- Job: fair the left wing into the pod's side, and take the heads of two M3 x 14 screws that clamp the pod's wall to a threaded plate inside.
- Datum: main spar axis (x aft, z up); y outward from the pod's centre plane.
- Pod side at y = 80. The wing's end rib starts at y = 92, with a chord of 361 mm, 46 mm thick, leading edge at x = -183.
- Plate: y = 69 to 72.
- Screws: (-25, -1) and (56, -1).
- Spars: 32 mm at (0, 0), 14 mm at (75, -4).
- Cable ways: 18 mm at x = -76, -45 and 35, z = -1; 11 mm at (97, -6).
- Outdoors, in rain and sun; air load is small.
- 150 are needed each year.

The screws set the depth of this 12 mm slice of wing. To use the plate's full 3 mm of thread, a 14 mm screw must seat at y = 83. The stub is therefore a shallow tray: a 3 mm floor against the pod, open toward the wing, with a rim 2.4 mm thick that carries the wing's outline. The heads disappear inside once the rib is bonded on.

Round each spar a full-height post stays solid out to the rib, with 2.5 mm beside the bore. It lengthens the bond on the tube and ties the upper rim to the lower. The spar bores have 0.3 mm of play for adhesive.

Sintered PA12 gives the aerofoil outside, the pod's curve on the back and all eight ways in one piece. Paint protects it from the sun.

CAD program (build123d, mm):

```python
"""Left wing stub, built in the aircraft's frame: the main spar's axis lies at x = 500, z = 316, and outward is -y."""

import math
from functools import cache
from build123d import *

SIDES = (-1, 1)  # left, right
BOND = 0.3  # play of a bonded or sliding seat in printed and cut pieces, on the diameter
DRAFT = 1.5  # pod and booms fall away so much from their seam
FAR = 3000
ALL = (-FAR, FAR)
UP, DOWN, AFT, FORE, RIGHT, LEFT = (Vector(v) for v in ((0, 0, 1), (0, 0, -1), (1, 0, 0), (-1, 0, 0), (0, 1, 0), (0, -1, 0)))
POD = [(0, 18, 274, 306, 4, 3.6, 292, 0), (7, 29, 262, 321, 3.2, 2.8, 294, 0), (20, 40, 247, 337, 3.1, 2.5, 295, 0),
       (48, 54, 230, 361, 3.3, 2.7, 296, 0), (92, 67, 218, 386, 4.3, 3.2, 296, 0), (150, 76, 208, 405, 7, 3.9, 296, 0),
       (205, 79, 198, 415, 10.5, 4.4, 296, 0), (232, 80, 196, 418, 11, 4.6, 296, 0), (440, 80, 196, 402, 9, 4.6, 296, 0),
       (706, 80, 196, 372, 4.8, 4.6, 296, 0), (754, 78, 196, 366, 4, 4.1, 292, 0), (830, 74, 202, 356, 3.3, 3.4, 287, 0),
       (900, 66, 211, 346, 2.9, 2.9, 284, 0), (972, 53, 224, 334, 2.4, 2.4, 281, 0), (1040, 35, 242, 311, 2, 2.1, 279, 0),
       (1075, 25.5, 252.5, 303.5, 2, 2, 278, 0), (1095, 21, 257, 299, 2, 2, 278, 0)]
CHIN = [(25, 10, 238, 262, 2, 2.4, 250, 0), (48, 27, 218, 262, 2, 2.8, 246, 0), (70, 37, 203, 262, 2, 3, 242, 0),
        (95, 43, 195, 262, 2, 3.4, 240, 0), (150, 47, 194, 262, 2, 3.6, 240, 0), (203, 44, 194, 262, 2, 3.6, 240, 0)]
HALF_SPAN = 2590
WING_NOSE_X, WING_TAIL_X = (305, 655), (672, 850)
WING_Z, INCIDENCE, WING_BAY = 313, 1.8, 250
WING_THICK, WING_CAMBER = (47, 19), (8, 4)  # aerofoil
EDGE, WING_EDGE = 1.2, 2.4  # thickness of trailing edges
HUB_X = (-53, 1118)
CANT = 8  # the lift motors lean outward
MOTOR_Z = 331
CUP_RIM = 17
CUP = [(-54, 4, 340), (-52, 15, 336), (-47, 27, 333), (-38, 38, 332), (-27, 47, 331), (-14, 52, 331), (0, 54, 331), (25, 51, 331)]  # x, half width, bottom
BOOM = [*((HUB_X[0] + x, half, bottom, 367, 5, 5, MOTOR_Z + CUP_RIM, CANT) for x, half, bottom in CUP),
        (-3, 43, 330, 368, 4.2, 4.4, 348, 5), (22, 35, 329, 370, 3.4, 3.6, 349, 0), (54, 31, 328, 372, 3, 3, 349, 0),
        (98, 31, 323, 374, 3, 3, 349, 0), (184, 35, 313, 376, 3.2, 3, 346, 0), (287, 37, 302, 376, 3.4, 3, 343, 0),
        (400, 37, 298, 376, 3.4, 3, 342, 0), (600, 37, 294, 376, 3.4, 3, 342, 0), (720, 37, 293, 376, 3.4, 3, 342, 0),
        (831, 35, 304, 375, 3.2, 3, 344, 0), (927, 32, 317, 374, 3, 3, 347, 0), (1000, 31, 326, 372, 3, 3, 349, 0),
        (1043, 35, 328, 370, 3.4, 3.6, 349, 0), (1068, 43, 330, 368, 4.2, 4.4, 348, 5),
        *((HUB_X[1] - x, half, bottom, 367, 5, 5, MOTOR_Z + CUP_RIM, CANT) for x, half, bottom in CUP[::-1])]
FAIRING = [(308, 3, 285, 312, 2.6, 2, 293, 0), (320, 14, 277, 320, 2.6, 2, 292, 0), (335, 22, 269, 322, 3, 2.2, 290, 0), (355, 27, 264, 322, 3, 2.4, 287, 0), (396, 30, 260, 322, 3, 2.5, 284, 0)]
LEG = [(368, 28, 262, 298, 4, 2.5, 283, 0), (390, 29, 260, 297, 4, 2.5, 282, 0), (470, 31, 259, 295, 4, 2.6, 281, 0), (560, 28, 262, 293, 4, 2.6, 281, 0),
       (640, 20, 269, 292, 3.4, 2.4, 283, 0), (688, 14, 275, 292, 2.6, 2.4, 283.5, 0)]
NACELLE = [(312, 25, 275, 325, 2, 2, 300, 0), (350, 25, 275, 325, 2, 2, 300, 0), (400, 18, 283, 322, 2, 2, 302, 0),
           (440, 9, 292, 316, 2, 2, 304, 0), (462, 3, 300, 310, 2, 2, 305, 0)]
SHOULDER = [(25, 48, -42, 42, 3.5, 3.5, 0, 0), (50, 53, -37, 37, 3, 3, 0, 0), (66, 47, -33, 33, 2.5, 2.5, 0, 0), (73, 38, -32, 32, 2.2, 2.2, 0, 0), (78.5, 32, -32, 32, 2, 2, 0, 0)]
YOKE_ARM = [(42, 56, -60, 70, 2, 1.8, 0, 0), (48, 51, -54, 63, 2, 1.8, 0, 0), (54, 44, -46, 54, 2, 1.85, 0, 0), (59, 35, -36, 42, 2, 1.9, 0, 0),
            (62, 25, -25, 30, 2, 2, 0, 0), (64, 13, -13, 15, 2, 2, 0, 0), (64.6, 4, -4, 4.6, 2, 2, 0, 0)]
M3_CLEAR = 3.4
STUB_Y, STUB_SEAT_Y = 92, 83  # the wing stub's end; the seats of its screws
CRUISE_LEAD_X, FRONT_LEAD_X, REAR_LEAD_X, SERVO_LEAD_X, LEAD_Z = 424, 455, 535, 597, 315
SPAR_X = 500
SPAR_Z = 316
SPAR_D = 32
REAR_X = 575
REAR_Z = 312
REAR_D = 14
SADDLE_Y = 72
SADDLE_SCREW_X = (475, 556)
POWER_WAY_D, SERVO_WAY_D = 18, 11  # an XT60 plug passes the first; a servo plug or a round one of 10 the second


def along(pair, share):
    return pair[0] + (pair[1] - pair[0]) * share


def smooth(rows, count, shape=(1, 2, 3)):
    """Rows at even steps, on curves that pass through the given ones and never overshoot them."""
    steps = [math.hypot(b[0] - a[0], max(abs(b[i] - a[i]) for i in shape)) for a, b in zip(rows, rows[1:])]
    rates = [[(v - u) / h for u, v in zip(a, b)] for a, b, h in zip(rows, rows[1:], steps)]
    slopes = [rates[0], *([2 * p * q / (p + q) if p * q > 0 else 0 for p, q in zip(a, b)] for a, b in zip(rates, rates[1:])), rates[-1]]
    out = []
    for i in range(count):
        s, k = i * sum(steps) / (count - 1), 0
        while k < len(steps) - 1 and s > steps[k]:
            s, k = s - steps[k], k + 1
        t, h = s / steps[k], steps[k]
        out.append(tuple((1 + 2 * t) * (1 - t) ** 2 * a + t * (1 - t) ** 2 * h * p + t * t * (3 - 2 * t) * b + t * t * (t - 1) * h * q
                         for a, b, p, q in zip(rows[k], rows[k + 1], slopes[k], slopes[k + 1])))
    return out


def rim(row, up, t, draft):
    """A point of a row's outline, from the widest line (t = 0) to the seam above or below (t = 1). Fullness 2 is an ellipse, 5 nearly square."""
    x, half, bottom, top, above, below, mid, _ = row
    high, power = (top - mid, above) if up > 0 else (mid - bottom, below)
    angle = t * math.pi / 2 + 0.1 * math.sin(2 * math.pi * t)
    out, rise = abs(math.cos(angle)), abs(math.sin(angle))
    out, rise = (v * (out ** power + rise ** power) ** (-1 / power) for v in (out, rise))
    return Vector(x, half * out, mid + up * (high - half * out * math.tan(math.radians(draft))) * rise)


def section(before, row, after, wall, draft):
    """A row's outline across x, set in by a wall that is measured square to the surface."""
    spans, step, edges = 9, 0.001, []

    def spot(up, t):
        way = (rim(row, up, min(t + step, 1), draft) - rim(row, up, max(t - step, 0), draft)).normalized()
        outward, lengthwise = Vector(0, up * way.Z, -up * way.Y), rim(after, up, t, draft) - rim(before, up, t, draft)
        return rim(row, up, t, draft) - outward * wall * math.hypot(1, lengthwise.dot(outward) / lengthwise.X)

    for up in (1, -1):
        points = [spot(up, k / spans) for k in range(spans + 1)]
        ways = [UP * up * (points[1] - points[0]).length, (spot(up, 0.99) - spot(up, 0.98)) * (100 / spans)]
        points[0], points[-1] = Vector(row[0], (spot(1, 0).Y + spot(-1, 0).Y) / 2, row[6]), Vector(row[0], 0, points[-1].Z)
        edges += [Edge.make_spline([mirrored(p, s) for p in points], [mirrored(w, s) for w in ways], parameters=list(range(spans + 1)), scale=False) for s in SIDES]
    return Wire(edges).rotate(Axis((row[0], 0, row[6]), (1, 0, 0)), -row[7])


@cache
def stations(name):
    rows, step = {"pod": (POD, 16), "chin": (CHIN, 14), "boom": (BOOM, 13), "fairing": (FAIRING, 8), "leg": (LEG, 20), "nacelle": (NACELLE, 14), "shoulder": (SHOULDER, 5),
                  "arm": (YOKE_ARM, 1.4)}[name]
    return smooth(rows, round((rows[-1][0] - rows[0][0]) / step))


@cache
def hull(name, span=ALL, wall=0):
    """A smooth solid along x through those rows that reach over the span; with a wall, the room inside it."""
    rows, draft = stations(name), DRAFT if name in ("pod", "boom") else 0

    def near(k):
        return rows[min(max(k, 0), len(rows) - 1)]

    return Solid.make_loft([section(near(k - 1), row, near(k + 1), wall, draft) for k, row in enumerate(rows)
                            if near(k + 3)[0] > span[0] and near(k - 3)[0] < span[1] and min(row[1], (row[3] - row[2]) / 2) > 3 * wall])


def foil_half(share, thick, edge=EDGE):
    """Half thickness of a NACA four-digit section with a blunt trailing edge."""
    return 5 * thick * (0.2969 * share ** 0.5 - 0.126 * share - 0.3516 * share ** 2 + 0.2843 * share ** 3 - 0.1036 * share ** 4) + edge / 2 * share


def foil_rise(share, camber):
    return camber * (1 - ((share - 0.4) / (0.4 if share < 0.4 else 0.6)) ** 2)


def foil_through(points):
    """An aerofoil's outline through points from the lower trailing edge round the nose to the upper one."""
    spans = len(points) // 2
    round_nose = (points[spans + 1] - points[spans - 1]) / 2
    sides = [(points[:spans + 1], [(points[1] - points[0]), round_nose]), (points[spans:], [round_nose, points[-1] - points[-2]])]
    return Wire([*(Edge.make_spline(p, ways, parameters=list(range(spans + 1)), scale=False) for p, ways in sides), Edge.make_line(points[-1], points[0])])


def foil_shares(first, last, spans=12):
    """Places along the chord, closer at the nose, each with its side: -1 below, 0 the nose, 1 above."""
    return [(along((first, last), 1 - math.cos(k / spans * math.pi / 2)), (k > 0) - (k < 0)) for k in range(-spans, spans + 1)]


def foil(nose, tail, up, thick, camber=0, wall=0, stop=0.86, edge=EDGE):
    """An aerofoil from nose to tail; with a wall, the room inside it, which ends at a share of the chord."""
    nose, tail, up, points = Vector(nose), Vector(tail), Vector(up), []
    chord = (tail - nose).length
    for share, side in foil_shares(*((2.5 * wall / chord, stop) if wall else (0, 1))):
        slope = (foil_half(share + 0.005, thick) - foil_half(share, thick)) / (0.005 * chord)
        points.append(nose + (tail - nose) * share + up * (foil_rise(share, camber) + side * (foil_half(share, thick, edge) - wall * math.hypot(1, slope, 0.2))))
    return foil_through(points)


def wing_ends(y):
    share = y / HALF_SPAN
    nose, tail = along(WING_NOSE_X, share), along(WING_TAIL_X, share)
    return Vector(nose, y, WING_Z), Vector(tail, y, WING_Z - (tail - nose) * math.tan(math.radians(INCIDENCE))), along(WING_THICK, share), along(WING_CAMBER, share)


def bays(y0, y1):
    """Stations along the span, about a chord apart."""
    count = math.ceil((y1 - y0) / WING_BAY)
    return [along((y0, y1), k / count) for k in range(count + 1)]


def wing(y0, y1, wall=0, stop=0.88):
    return Solid.make_loft([foil(nose, tail, UP, thick, camber, wall, stop, WING_EDGE) for nose, tail, thick, camber in map(wing_ends, bays(y0, y1))], True)


def block(x, y, z):
    """A box between three pairs of limits."""
    return Solid.make_box(*(abs(b - a) for a, b in (x, y, z)), Plane((min(x), min(y), min(z))))


def rod(a, b, d):
    a, b = Vector(a), Vector(b)
    return Solid.make_cylinder(d / 2, (b - a).length, Plane(a, z_dir=b - a))


def peg(at, way, d, length):
    return Solid.make_cylinder(d / 2, length, Plane(at, z_dir=way))


def about(middle, half):
    return middle - half, middle + half


def mirrored(v, side):
    x, y, z = v
    return Vector(x, side * y, z)


def hollowed(room, *kept):
    """A room less the ribs, ledges and bosses that stand in it."""
    return room - list(kept)


SPAR_WAYS = [(SPAR_X, SPAR_Z, SPAR_D + BOND), (REAR_X, REAR_Z, REAR_D + BOND)]
LEAD_WAYS = [*((x, LEAD_Z, POWER_WAY_D) for x in (CRUISE_LEAD_X, FRONT_LEAD_X, REAR_LEAD_X)), (SERVO_LEAD_X, REAR_Z - 2, SERVO_WAY_D)]
SADDLE_WAYS = [(x, LEAD_Z, M3_CLEAR) for x in SADDLE_SCREW_X]


def bores(ways):
    return [rod((x, -200, z), (x, 200, z), d) for x, z, d in ways]


@cache
def make_wing_stub():
    posts = [*(block(about(x, d / 2 + 2.5), ALL, ALL) for x, _, d in SPAR_WAYS), *(peg((x, STUB_SEAT_Y, z), LEFT, 10, 5) for x, z, _ in SADDLE_WAYS)]
    with BuildPart() as stub:
        add(wing(SADDLE_Y, STUB_Y))
        add(hull("pod", (WING_NOSE_X[0], WING_TAIL_X[0] + 10)), mode=Mode.SUBTRACT)
        add(hollowed(wing(STUB_SEAT_Y, STUB_Y + 1, 2.4, 0.85), *posts), mode=Mode.SUBTRACT)
        add(bores(SPAR_WAYS + LEAD_WAYS + SADDLE_WAYS), mode=Mode.SUBTRACT)
    return stub.part


result = mirror(make_wing_stub(), Plane.XZ)
```
